A steel plate, ground underneath, turns in 60 degree steps on top of an aluminium housing. This ring lies between them and carries the plate.
- Housing: a recess 110 mm across, with a pocket 85 mm across open in its middle. The recess floor is 2.5 mm below the plate.
- Plate: a grease groove 3 mm wide runs round its underside on a 98 mm circle.
- Grease comes up through one 2 mm hole in the recess floor, on the same circle, and must reach that groove.
- Load: 20 kN at rest, centred; about 280 N while turning, 40 steps a minute.
- The ring must not turn with the plate.
- Quantity: 300 a year.

Slow steps under a high resting load suit a greased plain bearing. Phosphor bronze runs well on ground steel, so I cut the ring from sheet by laser and grind both faces to 2.5 mm.

It is 109.7 mm outside, which drops into the recess with 0.15 mm all round, and 86 mm inside, so its edge stays 0.5 mm back from the pocket. The full face is 3,640 mm²; the plate's groove takes away about 920. 20 kN on the remaining 2,700 mm² is 7.4 N/mm², low for bronze.

Eight 4 mm holes on the 98 mm circle hold grease under the groove. One of them is set over the inlet and passes the grease up. The ring is bonded to the recess floor, so it needs no screw heads in the sliding face.

CAD program (FreeCAD, mm):

```python
"""Thrust ring."""

from math import cos, radians, sin

import FreeCAD as App
import Part
from FreeCAD import Vector


def polar(r, *angles):
    return [(r * cos(radians(a)), r * sin(radians(a))) for a in angles]


THRUST_RING_D = 109.7
THRUST_BORE = 86
THRUST_T = 2.5
GREASE_R = 49
GREASE_D = 4
GREASE_POCKETS = polar(GREASE_R, *range(0, 360, 45))

ring = Part.makeCylinder(THRUST_RING_D / 2, THRUST_T)
bore = Part.makeCylinder(THRUST_BORE / 2, THRUST_T + 2, Vector(0, 0, -1))
pockets = [Part.makeCylinder(GREASE_D / 2, THRUST_T + 2, Vector(x, y, -1)) for x, y in GREASE_POCKETS]

result = ring.cut([bore, *pockets])
Part.show(result)
```
